Please design the member that ties the two rear legs of a field robot together at deck height. It fits between two side rails whose inner faces are 1,280 mm apart. Each rail is 70 mm high, with two 8 mm slots, 35 mm apart, that accept M8 screw heads. Behind each head, a 7 mm hole through the rail lets a 5 mm key in from outside.

From the left rail's inner face:
- knee braces push on the underside at 139 and 341 mm from each end, with M6 screws;
- a 35 mm square roof post stands on top at 740 mm. The head of an M8 button screw in its foot has to be held here, and tightened with a 5 mm key once the post is up;
- a shelf bolts on top at 30 and 440 mm, with M6.

A driving wheel racks each corner with up to 220 N·m, and in a gust the post pulls up with about 150 N and tips along the beam with about 16 N·m. Boards and a switch station will be moved along the rear face. Two a year, outdoors.

Things are fastened along several faces of this beam, and some get moved, so slots serve better than drilled patterns. I use 35 x 70 mm slotted profile in 6063-T6, sawn to 1,280 mm and anodised. The 70 mm side stands upright, against the braces' push, and puts two cores opposite the two slots of each side rail. All four core ends are tapped M8, 24 mm deep. With two screws at each end, one above the other, the joint also resists racking.

The roof post is the awkward joint. Its screw head slides along my top slot and ends up hidden under the post. One 7 mm hole, drilled vertically through the full 70 mm at 740 mm, lets a 5 mm key reach it from below. Braces, shelf, boards and switch station hold on slot nuts, so this is the only cross hole.

The model, in CadQuery:

```python
"""Rear beam. z runs along it from the left rail's inner face, y points up and x to the rear, from the middle of the section."""

import cadquery as cq

BAR, BEAM = 35, 70
LIP, CORE_HOLE, CORNER_CELL, CORNER_WALL = 2.5, 6.8, 4.5, 1.5
SLOT = [(0, 4.1), (LIP, 4.1), (LIP, 10), (6.3, 10), (11.5, 4.8)]  # depth, half width
SPAN = 1280
INNER_X = SPAN / 2
KEY_HOLE = 7  # lets a hexagon key through to a screw's head in the far slot
ROOF_POST_X = 100
CORE_TAP, CORE_TAP_DEPTH = 8, 24
CORES = [(0, -BAR / 2), (0, BAR / 2)]

bar = cq.Workplane("XY").box(BAR, BEAM, SPAN, centered=(True, True, False)).edges("|Z").fillet(2)

# slots: one on each side of both cells, one on top and one underneath
groove = [(BAR / 2 - depth, half) for depth, half in SLOT] + [(BAR / 2 - depth, -half) for depth, half in SLOT[::-1]]
slot = cq.Workplane("XY").polyline(groove).close().extrude(SPAN)
for (x, y), outward in zip(CORES, (270, 90)):
    for angle in (0, 180, outward):
        bar = bar.cut(slot.rotate((0, 0, 0), (0, 0, 1), angle).translate((x, y, 0)))

# hollows along the beam
corner = CORNER_CELL + 2 * CORNER_WALL
corner_cells = (
    cq.Workplane("XY")
    .rarray(BAR - corner, BEAM - corner, 2, 2)
    .rect(CORNER_CELL, CORNER_CELL)
    .extrude(SPAN)
    .edges("|Z")
    .fillet(1)
)
half = [(4.8, -11.5), (10.3, -6), (15.8, -6), (15.8, 6), (10.3, 6), (4.8, 11.5)]
middle = cq.Workplane("XY").polyline(half + [(-x, -y) for x, y in half]).close().extrude(SPAN)
cores = cq.Workplane("XY").pushPoints(CORES).circle(CORE_HOLE / 2).extrude(SPAN)
bar = bar.cut(corner_cells).cut(middle).cut(cores)

# tapped core ends
for z in (0, SPAN - CORE_TAP_DEPTH):
    bar = bar.cut(cq.Workplane("XY", origin=(0, 0, z)).pushPoints(CORES).circle(CORE_TAP / 2).extrude(CORE_TAP_DEPTH))

# key hole at the roof post
key_hole = cq.Workplane("XZ", origin=(0, 0, INNER_X + ROOF_POST_X)).circle(KEY_HOLE / 2).extrude(BEAM / 2, both=True)

result = bar.cut(key_hole)
```
